The actuator that tilts a solar tracker's table hangs in a fork behind the mast. This part carries the fork. Distances run out from the upright plate on the mast where it begins.

- That plate is 80 mm high; its bolts' washers start 82 mm either side of the middle.
- Two fork plates lie against the part's sides. Between them swings the actuator's clamp, 119 mm wide.
- The clamp's axis is 735 mm out, 20 mm below the part's mid-height. The clamp sweeps 74 mm around it.
- A strut from below meets its flat underside 584 mm out, over a length of 85 mm.
- In the worst gust the actuator pulls with 16.5 kN up and 5.9 kN toward the mast.
- Two cable tie mounts for 6.5 mm holes go on top, 75 and 445 mm out. Seen from the mast, the first is 20 mm right of the middle, the second 35 mm left.
- Rain must not stand in it. 300 a year.

The clamp sets the width. Fork plates on the sides of a 120 mm section stand 120 mm apart, which leaves the 119 mm clamp half a millimetre a side. But EN 10219 allows the width 0.8% either way, so a section may measure only 119 mm, and zinc on the two plates takes nearly 0.2 mm more: there the clamp would jam. The fork plates must therefore be welded on with a 120 mm spacer clamped between their free ends; the weld bridges the half millimetre that a narrow section leaves beside each.

The section is 120 x 60 x 4 mm in S355, laid flat. The strut carries most of the load, and the arm bends most where it overhangs the strut: 16.5 x (0.735 - 0.584) = 2.5 kN m. Over 27 cm³ that is 92 MPa, before the fork plates help. The 60 mm height leaves 10 mm above and below for the weld on the 80 mm plate.

It is sawn to 645 mm. The end stays 90 mm from the clamp's axis, 16 mm clear of its sweep, and reaches 18 mm past the strut for its weld.

The mast end is shut by the plate, so two 10 mm holes underneath drain zinc there, and later water. Two 6.5 mm holes on top take the tie mounts.

CAD program (OpenSCAD, mm):

```openscad
// Bracket arm, drawn on end: z runs out from the plate on the mast, and +y is the underside.
// ARM_END and the second figures of ARM_TIES count from the mast's middle, ARM_Y behind z = 0.

$fn = 96;

MAST_W = 150;
PAD_T = 15;
BRACKET_FOOT_T = 25;
ARM_W = 120;
ARM_H = 60;
ARM_WALL = 4;
ARM_END = 760;
ARM_Y = MAST_W / 2 + PAD_T + BRACKET_FOOT_T;
WEEP_D = 10;
ARM_WEEP = [80, 10];
TIE_HOLE = 6.5;
ARM_TIES = [[20, 190], [-35, 560]];
eps = 0.01;

// A hole down from z = 0, open at both ends.
module drill(d, depth) {
    translate([0, 0, -depth - eps])
        cylinder(d = d, h = depth + 2 * eps);
}

module rounded_rectangle(w, h, r) {
    offset(r = r)
        square([w - 2 * r, h - 2 * r], center = true);
}

// EN 10219 hollow section.
module box_section(w, h, wall) {
    difference() {
        rounded_rectangle(w, h, 2 * wall);
        rounded_rectangle(w - 2 * wall, h - 2 * wall, wall);
    }
}

module arm_weeps() {
    for (side = [-1, 1])
        translate([side * ARM_WEEP[0] / 2, ARM_H / 2, ARM_WEEP[1]])
            rotate([-90, 0, 0])
                drill(WEEP_D, ARM_WALL);
}

module arm_ties() {
    for (tie = ARM_TIES)
        translate([tie[0], -ARM_H / 2, tie[1] - ARM_Y])
            rotate([90, 0, 0])
                drill(TIE_HOLE, ARM_WALL);
}

difference() {
    linear_extrude(height = ARM_END - ARM_Y)
        box_section(ARM_W, ARM_H, ARM_WALL);
    arm_weeps();
    arm_ties();
}
```
